Locking pliers are set by a screw in the tail of a pressed steel handle. The collar holds that screw and guides the toggle link that pushes on it. Datum: main pivot, x rearward; the screw's axis is z = 0.

- Handle: a channel of 1.9 mm steel ending at x = 127, 13.7 mm wide inside, its back's inner face at z = 6.85, open below.
- Screw: M10 × 1.5, moving 4.5 mm in and 16.5 mm out from its basic setting. There its full thread starts at x = 109.8.
- Link: 4.76 mm thick, with a round tail of 6.8 mm radius centred between x = 93.5 and 114.5. The tail must touch the handle's back. A pin 4 mm thick and 10 mm long crosses it and must stay on the axis.
- Thrust from the screw: 6.2 kN rearward, for good.
- Wet outdoor use. Quantity: 8,000 a year.

The collar has to become one with a thin steel handle, so it is turned from weldable S355 bar, welded in and nickel plated. A 13.5 mm spigot centres it in the 13.7 mm channel, and a 17 mm shoulder stops on the channel's end.

The thread is 24 mm long. With the screw fully out, about 19 mm still engages, nearly twice the diameter. It is tapped after welding, so the weld can't distort it.

In front of the thread the spigot runs on as a tube with an 11 mm bore, 35 mm long. The link's 10 mm pin slides in it and stays on the axis. The bore ends at x = 122, just behind the tail's rearmost point at 121.3. A sawn slit 5.2 mm wide, open above and below, lets the link through to bear on the handle's back.

CAD program (CadQuery, mm):

```python
"""Collar. The origin is on the screw's axis at the shoulder, the brief's x = 127; here z runs rearward and x down."""

import cadquery as cq

THREAD_D = 10
COLLAR_D, COLLAR_END_D, COLLAR_L, COLLAR_CHAMFER = 17, 16, 19, 1
SPIGOT_D, SPIGOT_L, GUIDE_D, GUIDE_L, GUIDE_SLIT = 13.5, 40, 11, 35, 5.2

collar = (
    cq.Workplane("XZ")
    .polyline([
        (0, -SPIGOT_L),
        (SPIGOT_D / 2, -SPIGOT_L),
        (SPIGOT_D / 2, 0),
        (COLLAR_D / 2, 0),
        (COLLAR_END_D / 2, COLLAR_L - COLLAR_CHAMFER),
        (COLLAR_END_D / 2 - COLLAR_CHAMFER, COLLAR_L),
        (0, COLLAR_L),
    ])
    .close()
    .revolve(360, (0, 0, 0), (0, 1, 0))
    .faces(">Z")
    .workplane(origin=(0, 0, COLLAR_L))
    .cskHole(THREAD_D, GUIDE_D, 90)
)

guide = cq.Workplane("XY", origin=(0, 0, -SPIGOT_L)).circle(GUIDE_D / 2).extrude(GUIDE_L)
slit = cq.Workplane("XY", origin=(0, 0, -SPIGOT_L)).rect(COLLAR_D, GUIDE_SLIT).extrude(GUIDE_L)

result = collar.cut(guide.union(slit))
```
